A servo's electronics need a lid that also takes their heat and lets the outside lead in. It closes a 98.7 × 48 mm case with M3 threads at x ±45.55, y ±20.2 and a 3 mm spigot, 91.6 × 40.9 mm, whose corners are cut off to pass inside the threads. Measured down from that seam, a 40 mm motor at x 25.5 ends at 18.4 mm. A power board, which reaches to x 25.3, has its underside at 29.6, and its hot area, 15.5 × 30 mm round x −4.8, is cooled through a 2 mm soft pad. On both sides of that area, soldered pins and screw heads 1.65 mm high stand out below the board. The lead enters along x at a depth of 25.4, on the centre line. Its head has a neck of 14.4 × 6 mm between x 26 and 30, then a 27 × 8.4 mm flange with two M2.5 screws 21.5 mm apart. All of the servo below its mounting ears, lead head included, must pass a 100 × 49 mm opening, with 54 mm free below the seam. Protection is IP42, and 400 are made a year.

The lid is 35 mm deep, milled from 6061-T6 and anodised. Moulded plastic would need a tool and would insulate the power board.

The floor steps with what lies above it. Under the motor's outer half it is 19 mm below the seam, 0.6 mm clear. Under the hot area it is at 31.2, which squeezes the 2 mm pad to 1.6.

The space under the motor's shelf is free, so the lead's recess goes there: 43 mm wide, open at the base and the end, with a 4 mm wall whose window the neck fills. The flange screws to that wall and stays inside the outline. Beside the recess the corner slopes at 45° up to a step 14 mm above the base.

The M3 heads sit 17.5 mm above the base at all four corners, just inside that step, so one length, M3 × 25, serves everywhere. A 1.2 mm rebate in the rim takes a gasket.

The model, in CadQuery:

```python
"""Bottom cover. Origin in the middle of the base."""

import math
import cadquery as cq

LENGTH = 98.7
WIDTH = 48
END, SIDE = LENGTH / 2, WIDTH / 2
LOW_SEAM_Z = 35
BASE_CORNER_R = 2.5
SCREW_INSET = 3.8
SLIT_SIDE, SLIT_END, SLIT_H = 76, 24, 1.2  # where the gasket rebate opens between the corner pads
STEP_Z, STEP_LONG, SLOPE_R = 14, 6, 6
WALL = 3.5
ROOM_R = 5.5
SMALL_R = 3.5
LEDGE_Z = 55.6  # the case's ledge, from which the boards hang on spacers
SHELF_Z, BED_Z, PAD_Z, SUMP_Z = 16, 4.3, 3.8, 2.3  # bottom cover
THREADS = {2.5: (0.45, 2.7, 4.5, 2), 3: (0.5, 3.4, 5.5, 2.5), 4: (0.7, 4.3, 7, 3), 6: (1, 6.6, 10, 5)}
BOTTOM_SCREW, BOTTOM_HEAD_Z, HEAD_BORE_D = (3, 25), STEP_Z + 3.5, 6
INLET_SCREW = (2.5, 6)
SPACER_LONG = 12
LONG_SPACER = 35
BOARD_T = 1.6
BED_XS = (-14, 4.2)
PAD_SIZE = (15.5, 30)
PAD_X = -4.8
CONTROL_BACK_Z = LEDGE_Z - SPACER_LONG
CONTROL_FACE_Z = CONTROL_BACK_Z - BOARD_T
POWER_FACE_Z = CONTROL_FACE_Z - LONG_SPACER
PORT_X, PORT_WALL, PORT_W, PORT_R, PORT_PLAY = 30, 4, 43, 2, 0.3  # the lead's recess in the slope
LEAD_SOCKET = (5.2, 13.6, 14)
LEAD_NECK = (14.4, 6, 2.8)
INLET_SCREW_PITCH = 21.5
PORT_Z = POWER_FACE_Z + LEAD_SOCKET[0] / 2
PORT_BACK_X = PORT_X - PORT_WALL


def pair(x, y):
    return [(x, -y), (x, y)]


def corners(x, y):
    return pair(-x, y) + pair(x, y)


CASE_SCREWS = corners(END - SCREW_INSET, SIDE - SCREW_INSET)
INLET_SCREW_YS = (-INLET_SCREW_PITCH / 2, INLET_SCREW_PITCH / 2)


def octagon_corners(inset, diagonal=None):
    """The outline of the seams, which passes inside the corner pads, set in from the outside."""
    nx, ny = SIDE - SLIT_END / 2, END - SLIT_SIDE / 2
    reach = nx * END + ny * SLIT_END / 2 - math.hypot(nx, ny) * (inset - 0.2 if diagonal is None else diagonal)
    x, y = END - inset, SIDE - inset
    xs, ye = (reach - ny * y) / nx, (reach - nx * x) / ny
    return [(x, ye), (xs, y), (-xs, y), (-x, ye), (-x, -ye), (-xs, -y), (xs, -y), (x, -ye)]


def octagon(inset, r=0, diagonal=None):
    points = octagon_corners(inset, diagonal)
    sketch = cq.Sketch().polygon(points + points[:1])
    if r:
        sketch = sketch.vertices().fillet(r).reset()
    return sketch


def rebate():
    return octagon(0, diagonal=0)


def room():
    return octagon(WALL, ROOM_R)


def cut_off(outline, x, r):
    """An outline up to x, with the two new corners rounded."""
    return (
        outline.push([(x + LENGTH / 2, 0)])
        .rect(LENGTH, LENGTH, mode="s")
        .reset()
        .vertices(">X")
        .fillet(r)
        .reset()
    )


def pocket(start, stop, wide, r):
    """A rounded rectangle on the centre line, between two places along x."""
    return (
        cq.Sketch()
        .push([((start + stop) / 2, 0)])
        .rect(stop - start, wide)
        .reset()
        .vertices()
        .fillet(r)
        .reset()
    )


def pad_outline(more=0):
    half = PAD_SIZE[0] / 2 + more
    return pocket(PAD_X - half, PAD_X + half, PAD_SIZE[1] + 2 * more, SMALL_R + more)


def port_recess():
    return pocket(PORT_X, END + 2 * PORT_R, PORT_W, PORT_R)


def bottom_pockets():
    """The bottom cover's inside: outline and floor of each level."""
    return [(room(), SHELF_Z),
            (cut_off(room(), PORT_BACK_X, SMALL_R), BED_Z),
            (pad_outline(0.3), PAD_Z),
            (cut_off(room(), BED_XS[0], SMALL_R), SUMP_Z),
            (pocket(BED_XS[1], PORT_BACK_X, WIDTH - 2 * WALL, SMALL_R), SUMP_Z)]


def prism(outline, z0, z1):
    return cq.Workplane("XY", origin=(0, 0, z0)).placeSketch(outline).extrude(z1 - z0)


base_side = (
    cq.Workplane("XZ")
    .polyline([(-END, 0), (END - STEP_LONG - STEP_Z, 0), (END - STEP_LONG, STEP_Z), (END, STEP_Z), (END, LOW_SEAM_Z), (-END, LOW_SEAM_Z)])
    .close()
    .extrude(SIDE, both=True)
    .edges("|Y").edges("<Z").edges(">X")
    .fillet(SLOPE_R)
)

cover = (
    cq.Workplane("XY")
    .box(LENGTH, WIDTH, LOW_SEAM_Z, centered=(True, True, False))
    .edges("|Z")
    .fillet(BASE_CORNER_R)
    .intersect(base_side)
    .cut(prism(rebate(), LOW_SEAM_Z - SLIT_H, LOW_SEAM_Z))
)

# Inside
for outline, floor in bottom_pockets():
    cover = cover.cut(prism(outline, floor, LOW_SEAM_Z))

# Sunk screws and the lead's port
screws = cq.Workplane("XY").pushPoints(CASE_SCREWS)
cover = (
    cover.cut(screws.circle(HEAD_BORE_D / 2).extrude(BOTTOM_HEAD_Z))
    .cut(screws.circle(THREADS[BOTTOM_SCREW[0]][1] / 2).extrude(LOW_SEAM_Z))
    .cut(prism(port_recess(), 0, STEP_Z))
)

neck_wide, neck_high, neck_r = LEAD_NECK
lead_neck = (
    cq.Workplane("YZ", origin=(PORT_X, 0, PORT_Z))
    .rect(neck_wide + 2 * PORT_PLAY, neck_high + 2 * PORT_PLAY)
    .extrude(-PORT_WALL)
    .edges("|X")
    .fillet(neck_r + PORT_PLAY)
)
inlet_screws = (
    cq.Workplane("YZ", origin=(PORT_X, 0, PORT_Z))
    .pushPoints([(y, 0) for y in INLET_SCREW_YS])
    .circle(INLET_SCREW[0] / 2)
    .extrude(-PORT_WALL)
)

result = cover.cut(lead_neck).cut(inlet_screws)
```
